Each drive wheel of a robotic mower turns on this axle, in wet grass; 30,000 are needed a year. Distances run outward from the housing's mounting face. The gearbox's pilot ends at 1.6 mm. Its 8 mm shaft ends at 11.6 mm and carries a 3 × 14 mm cross pin at 5 mm, which must pass torque only, up to 8.5 N m. Two ball bearings, pressed on before the axle enters its housing, sit at 7.5 to 12.5 mm (15 mm bore) and 35 to 40 mm (12 mm bore). A lip seal for a 12 mm shaft runs from 42 to 46 mm. The wheel has a hexagonal seat, 10 mm across flats, from 48 to 72 mm, and is pulled against the axle's end by an M6 screw. It loads the axle with up to 150 N, 73.5 mm out.

Stainless 303 resists wet grass and cuts freely, which suits a part turned from both ends and then milled.

The inner end is a fork. An 8.4 mm bore clears the gearbox shaft, and a slot 3.175 mm wide takes the cross pin with play, so the pin turns the axle but can't bend it. The slot is 5.2 mm deep and stops just short of the first bearing's seat.

A 17 mm collar between the bearings, tapered to 14.5 mm at the outer one, gives each ring a shoulder. The journals are 6 µm over the bearings' bores for a light press. Diameters step down toward each end, so every bearing slides freely until it reaches its own seat.

The hexagon is milled from an 11.6 mm blank that passes through the 12 mm bearing. At its root, 150 N × 25.5 mm gives about 37 MPa. The M6 thread is 14 mm deep.

The part in FreeCAD (millimetres):

```python
"""Axle, along z, which points outward; z = 0 is its inner end, 2 mm out from the housing's mounting face."""

import math
import FreeCAD as App
import Part
from FreeCAD import Vector

HOUSING_MOUTH = 2
BEARINGS, BEARING_Z = ((15, 24, 5), (12, 21, 5)), (7.5, 35)  # 6802 and 6801, and where they start in the housing
BEARING_PRESS = 0.006
AXLE_SEAL = (12, 21, 4)
AXLE_L = 70
AXLE_COLLAR = 17
HEX_AF = 10
HEX_L = 24
AXLE_TAP = 14
HEX_BLANK = 11.6
AXLE_BORE = (8.4, 10.5)
AXLE_SLOT = (3.175, 5.2)


def tan(degrees):
    return math.tan(math.radians(degrees))


def turned(*profile):
    """A body turned about z from points (r, z)."""
    points = [Vector(r, 0, z) for r, z in profile]
    return Part.Face(Part.makePolygon(points + points[:1])).revolve(Vector(0, 0, 0), Vector(0, 0, 1), 360)


def drilled(d, z0, z1, pilot=None, deeper=0.0):
    """A blind hole along z, with the pilot drill's hole and point beyond it."""
    way, r = math.copysign(1, z1 - z0), (pilot or d) / 2
    step = [(r, z1), (r, z1 + way * deeper)] if pilot else []
    return turned((0, z0), (d / 2, z0), (d / 2, z1), *step, (0, z1 + way * (deeper + r / tan(59))))


JOURNALS = [bore + BEARING_PRESS for bore, _, _ in BEARINGS]
SHOULDERS = (BEARING_Z[0] + BEARINGS[0][2] - HOUSING_MOUTH, BEARING_Z[1] - HOUSING_MOUTH)
AXLE_INNER = [(JOURNALS[0] - 1.2, 0), (JOURNALS[0] - 0.2, 0.5), (JOURNALS[0] - 0.2, SHOULDERS[0] - 5.8), (JOURNALS[0], SHOULDERS[0] - 5.2), (JOURNALS[0], SHOULDERS[0]), (AXLE_COLLAR, SHOULDERS[0])]
AXLE_OUTER = [(AXLE_COLLAR, SHOULDERS[1] - 4), (14.5, SHOULDERS[1]), (JOURNALS[1], SHOULDERS[1]), (JOURNALS[1], SHOULDERS[1] + 5.2), (AXLE_SEAL[0] - 0.05, SHOULDERS[1] + 5.6),
              (AXLE_SEAL[0] - 0.05, AXLE_L - HEX_L - 0.6), (HEX_BLANK, AXLE_L - HEX_L), (HEX_BLANK, AXLE_L - 1), (HEX_BLANK - 2, AXLE_L)]

axle = turned((0, 0), *((d / 2, z) for d, z in AXLE_INNER + AXLE_OUTER), (0, AXLE_L))

hex_r = HEX_AF / 2 / math.cos(math.radians(30))
corners = [Vector(hex_r * math.cos(math.radians(60 * i)), hex_r * math.sin(math.radians(60 * i)), AXLE_L - HEX_L) for i in range(6)]
hexagon = Part.Face(Part.makePolygon(corners + corners[:1])).extrude(Vector(0, 0, HEX_L))
axle = axle.cut(Part.makeCylinder(AXLE_COLLAR, HEX_L, Vector(0, 0, AXLE_L - HEX_L)).cut(hexagon))

for hole in (drilled(AXLE_BORE[0], 0, AXLE_BORE[1]), drilled(6, AXLE_L, AXLE_L - AXLE_TAP, 5, 3)):
    axle = axle.cut(hole)
for countersink in (turned((0, 0), (4.7, 0), (0, 4.7)), turned((0, AXLE_L), (3.3, AXLE_L), (0, AXLE_L - 3.3 / tan(30)))):
    axle = axle.cut(countersink)
axle = axle.cut(Part.makeBox(AXLE_COLLAR, *AXLE_SLOT, Vector(-AXLE_COLLAR / 2, -AXLE_SLOT[0] / 2, 0)))

result = axle.removeSplitter()
Part.show(result)
```
